The front of a 2.75 kg floor robot rolls on a small swivelling wheel. This part holds that wheel under its swivel stem. Heights in mm from the floor, distances from the swivel axis.
- Wheel: 22 diameter, 14 wide, on a 3 mm steel pin, axis 5 behind the swivel and 11 high.
- Stem: 4 mm steel, knurled from 24.5 to 28.5, with a head 6.4 across and 1.3 thick under 24. It turns in the chassis above, and this part turns with it.
- It swivels endlessly in a round well, 38.7 across, with its roof at 29, on which the weight bears.
- Load: up to 30 N upward, if the robot is set down nose first.
- Hair, grit and damp floors.
- Yearly need: 100,000.

Two press fits in steel and a bearing face against the well's roof call for a stiff material that wears well, so I mould it in glass-filled nylon. A slide makes the pin hole in each cheek.

A disc 36.6 across and 2 thick lies at 24 to 26. It fills the well to about 1 mm all round, so little hair gets up to the stem. On it stands a boss, 8.6 across, that reaches the roof at 29 and carries the weight. Its 3.96 bore grips the stem's knurl.

The disc's underside rests on the stem's head, which still clears the wheel. Two cheeks hang down with about 0.3 on each side of the wheel. They are 2.7 thick at the disc and taper to a round of radius 4 about the pin. The pin's holes are 2.97, a press fit. At 30 N each cheek takes 15 N on roughly 3 x 2.4 mm, 2 MPa.

CAD program (CadQuery, mm):

```python
"""Caster fork."""

import math
import cadquery as cq

WALL = 2
DRAFT = 0.6
SIDES = (1, -1)  # the robot's left and right
CASTER_R = 11
CASTER_W = 14
TRAIL = 5
CASTER_WELL_R = 19.5
CASTER_ROOF = 29
STEM_D = 4
SIDE_VIEW = "YZ"  # sketches in y and z; its heights are x


def polar(r, angle, about=(0, 0)):
    return about[0] + r * math.cos(math.radians(angle)), about[1] + r * math.sin(math.radians(angle))


def wrap(*circles):
    """The taut outline round circles (x, y, r), listed anticlockwise."""
    pairs = list(zip(circles, circles[1:] + circles[:1]))
    ways = [math.degrees(math.atan2(b[1] - a[1], b[0] - a[0]) - math.acos((a[2] - b[2]) / math.dist(a[:2], b[:2]))) for a, b in pairs]
    outline = cq.Workplane(SIDE_VIEW).moveTo(*polar(circles[0][2], ways[-1], circles[0]))
    for k, (c, following) in enumerate(pairs):
        turn = (ways[k] - ways[k - 1]) % 360
        outline = outline.threePointArc(polar(c[2], ways[k] - turn / 2, c), polar(c[2], ways[k], c))
        if k < len(pairs) - 1:
            outline = outline.lineTo(*polar(following[2], ways[k], following))
    return outline.close()


roof, cheek = CASTER_ROOF - 5, CASTER_W / 2 + 0.3

plate = cq.Workplane("XY", origin=(0, 0, roof)).circle(CASTER_WELL_R - 1.2).extrude(WALL)
boss = (
    cq.Workplane("XY", origin=(0, 0, roof + WALL))
    .circle((STEM_D + 4.6) / 2)
    .extrude(CASTER_ROOF - roof - WALL, taper=DRAFT)
)
cheeks = (
    cq.Workplane("XY", origin=(0, 0, roof))
    .pushPoints([(side * (cheek + 1.25), 3.5) for side in SIDES])
    .rect(2.7, 23)
    .extrude(CASTER_R - 4 - roof, taper=DRAFT)
    .intersect(wrap((TRAIL, CASTER_R, 4), (14, roof + 1, 1), (-7, roof + 1, 1)).extrude(20, both=True))
)
stem = cq.Workplane("XY", origin=(0, 0, roof)).circle((STEM_D - 0.04) / 2).extrude(CASTER_ROOF - roof)
axle = cq.Workplane(SIDE_VIEW).center(TRAIL, CASTER_R).circle(2.97 / 2).extrude(20, both=True)

result = plate.union(boss).union(cheeks).cut(stem).cut(axle)
```
